At the tail of a robot leg's body, two packs of film muscles need an anchor. The body is a carbon tube, 10 mm outside and 9 mm inside, with a notch 2.1 mm wide and 3.1 mm deep across its end. Three strips lie above the tube and three below, and all pull toward the tube's other end with up to 44 N each. Every strip ends in a 2 mm bar, 90 mm across and 14 mm along the pull, with a central window of 14.3 x 8.3 mm and 3.4 mm holes 11.5 mm either side of the middle. The bars stack at 2.2 mm. Going forward, the upper pack rises from the tube by 1 degree and the lower one diverges by 3.5 degrees. Single strips must be replaceable. The electrodes nearby carry 8 kV. Three are needed a year.

Since strips must come off singly, nothing is glued to this piece except the tube. A post of 8 x 14 mm on each side goes through the bars' windows and takes the pull. Three strips pull 132 N at a mean height of 3.2 mm; over a section modulus of 149 mm³ that bends the post to about 3 MPa.

The tube's socket is closed by a 1.5 mm wall. The muscles pull the adapter onto the tube's end, so that wall takes the force and the glue mainly keeps it in place. A 2 mm key in the socket enters the notch and sets the packs square.

PLA is stiff and doesn't conduct, and a print can have both channel floors at their own angles, 1 and 3.5 degrees. It is printed on its side, so that the posts bend along the layers. Short wings carry the M3 screws that hold each stack down, with side slots that keep the nuts from turning.

CAD program (build123d, mm):

```python
"""Tail adapter."""

from build123d import *

SOCKET_BORE = 10.2
KEY_W = 2
KEY_L = 3
LEAD_IN, EDGE_BREAK = 0.5, 0.3
SADDLE_L, SADDLE_W, SADDLE_FLOOR, SADDLE_TOP, SADDLE_PLAY = 17, 15, 7, 8.5, 0.4
ANCHOR_L = 8
ANCHOR_W = 14
ANCHOR_CORNER = 1
WING_L, WING_W, WING_WEB, WING_NUT_H = 9, 29, 2, 2.6
TAIL_WALL = 1.5
BAR_L = 90
BAR_W = 14
MOUNT_T = 2
SADDLE_SCREW_Y = 11.5
M3_HOLE = 3.4
FILM_T = 0.2
STACK_PITCH = MOUNT_T + FILM_T
STRIPS = {"hip flexor": 3, "hip extensor": 3, "knee extensor": 6, "knee flexor": 1}
SPLAY = {"hip flexor": 1, "hip extensor": 3.5, "knee extensor": 1, "knee flexor": 3}
M3_NUT_ROOM = 5.8
UP = (Align.CENTER, Align.CENTER, Align.MIN)
DOWN = (Align.CENTER, Align.CENTER, Align.MAX)


def block(x, y, z, mode=Mode.ADD):
    """A box between two values on each axis."""
    with Locations((min(x), min(y), min(z))):
        Box(abs(x[1] - x[0]), abs(y[1] - y[0]), abs(z[1] - z[0]), align=Align.MIN, mode=mode)


def both(size):
    return -size / 2, size / 2


def boss(at, along, d, length, mode=Mode.ADD):
    with Locations(Plane(at, z_dir=along)):
        Cylinder(d / 2, length, align=UP, mode=mode)


def hole(at, along, d, depth, lead_in=0.0):
    boss(at, along, d, depth, Mode.SUBTRACT)
    if lead_in:
        with Locations(Plane(at, z_dir=along)):
            Cone(d / 2 + lead_in, d / 2, lead_in, align=UP, mode=Mode.SUBTRACT)


def tube_socket(mouth, along, depth, lead_in=LEAD_IN, keyed=True):
    """The glue seat of a tube; its key lies along y."""
    hole(mouth, along, SOCKET_BORE, depth, lead_in)
    if keyed:
        with Locations(Plane(Vector(mouth) + Vector(along) * depth, x_dir=(0, 1, 0), z_dir=along)):
            Box(SOCKET_BORE + 1, KEY_W, KEY_L, align=DOWN)


def seat_frame(pack):
    """The floor of a pack's saddle in the saddle's frame, in which the strips run along +x; z points away from the tube."""
    return Rot(0 if pack in ("hip flexor", "knee extensor") else 180, 0, 0) * Pos(0, 0, SADDLE_FLOOR) * Rot(0, -SPLAY[pack], 0)


def anchor_post(pack):
    with BuildPart() as part:
        with BuildSketch(Plane.XY.offset(-1)):
            RectangleRounded(ANCHOR_L, ANCHOR_W, ANCHOR_CORNER)
        extrude(amount=1 + STRIPS[pack] * STACK_PITCH)
        chamfer(part.edges().group_by(Axis.Z)[-1], EDGE_BREAK)
    return part.part


def saddle(packs):
    """A block round the tube, with a channel and a post on each side and a wing for each pair of screws."""
    with BuildPart() as part:
        Box(SADDLE_L, SADDLE_W, 2 * SADDLE_TOP)
        Box(WING_L, WING_W, 2 * SADDLE_TOP)
        for pack in packs:
            with Locations(seat_frame(pack)):
                Box(BAR_W + SADDLE_PLAY, BAR_L, 2 * MOUNT_T, align=UP, mode=Mode.SUBTRACT)
                add(anchor_post(pack))
    return part.part


def saddle_openings(packs):
    """Screw holes, and the slots that keep the nuts from turning."""
    for pack in packs:
        with Locations(seat_frame(pack)):
            for side in (-1, 1):
                hole((0, side * SADDLE_SCREW_Y, 0), (0, 0, -1), M3_HOLE, SADDLE_FLOOR + 0.5)
                block(both(M3_NUT_ROOM), (side * (SADDLE_SCREW_Y - M3_HOLE), side * WING_W), (-WING_WEB - WING_NUT_H, -WING_WEB), Mode.SUBTRACT)


HIP_PACKS = ("hip flexor", "hip extensor")

with BuildPart() as part:
    add(saddle(HIP_PACKS))
    saddle_openings(HIP_PACKS)
    tube_socket((SADDLE_L / 2, 0, 0), (-1, 0, 0), SADDLE_L - TAIL_WALL, EDGE_BREAK)

result = part.part
```
